- Closes a low opening in the front wall of a spray booth, below the windows.
- Opening: 1,444 mm wide and 598 mm high, in a welded tube frame 40 mm deep. The frame may be a millimetre or two out.
- Datum: middle of the opening's lower edge, on the wall's front face.
- Threads: M5 at 500 mm left and right of the datum, 24 mm behind the front face. Two are in the top of the lower rail and two in the underside of the upper rail.
- The front must look flat and show no screws.
- Loads: knocks from feet and brooms; it carries nothing else.
- Must come off from inside for access. Wiped with water; some paint mist.
- Quantity: 24 a year.

With all threads facing up or down inside the frame, the panel wants flanges at top and bottom. It is laser-cut from 1.5 DC01 sheet and folded into a shallow channel, 1,440 × 595 with flanges reaching 38 behind the wall's front. The flanges take the screws out of sight and stiffen the two long edges. The short edges stay flat, which saves two folds and the corner work.

The size allows for the welded frame. There is 2 of gap at each side and 3 in height. The panel stands on the lower rail, and the gap above is packed at the two upper screws. Once it is screwed down, mastic closes the gaps at the sides and top against mist and water; it is cut before the panel comes off.

The four holes are 5.5 wide with 6 of travel along the panel, so it can be centred before tightening. The front sits 1 behind the frame's face. Powder coating gives a surface that can be wiped.

The part in OpenSCAD (millimetres):

```openscad
// Lower panel.

$fn = 96;

WIDTH = 3200;
POST_W = 120;
WALL = 40;  // depth of the wall frames
BASE_RAIL_W = 110;
MULLION_W = 60;
STILE_T = 6;
HALF_FRONT = WIDTH / 2 - POST_W;
HALF_FRAME = HALF_FRONT - STILE_T;
BAY = HALF_FRAME - MULLION_W / 2;
SILL = 708;
FIT_GAP = 3;
FIT_SLOT = 6;
CLEAR_M5 = 5.5;  // ISO 273, medium
PANEL_T = 1.5;
PANEL_SCREW = 500;
PANEL_SCREW_Y = 24;
PANEL_H = SILL - BASE_RAIL_W - FIT_GAP;
BEND_R = 1.25 * PANEL_T;  // inside radius
eps = 0.01;

// Long hole, along x.
module slot(d, travel, depth) {
    hull()
        for (x = [-travel / 2, travel / 2])
            translate([x, 0, -eps])
                cylinder(d = d, h = depth + 2 * eps);
}

// The section of the folded sheet, open towards +x.
module section() {
    inset = PANEL_T + BEND_R;

    module core() {
        translate([1 + inset, inset])
            square([WALL, PANEL_H - 2 * inset]);
    }

    intersection() {
        difference() {
            offset(r = BEND_R + PANEL_T) core();
            offset(r = BEND_R) core();
        }
        translate([0, -1])
            square([WALL - 2, PANEL_H + 2]);
    }
}

difference() {
    rotate([90, 0, 90])
        linear_extrude(height = BAY - 4, center = true)
            section();

    for (x = [-PANEL_SCREW, PANEL_SCREW], z = [0, PANEL_H - PANEL_T])
        translate([x, PANEL_SCREW_Y, z])
            slot(CLEAR_M5, FIT_SLOT, PANEL_T);
}
```
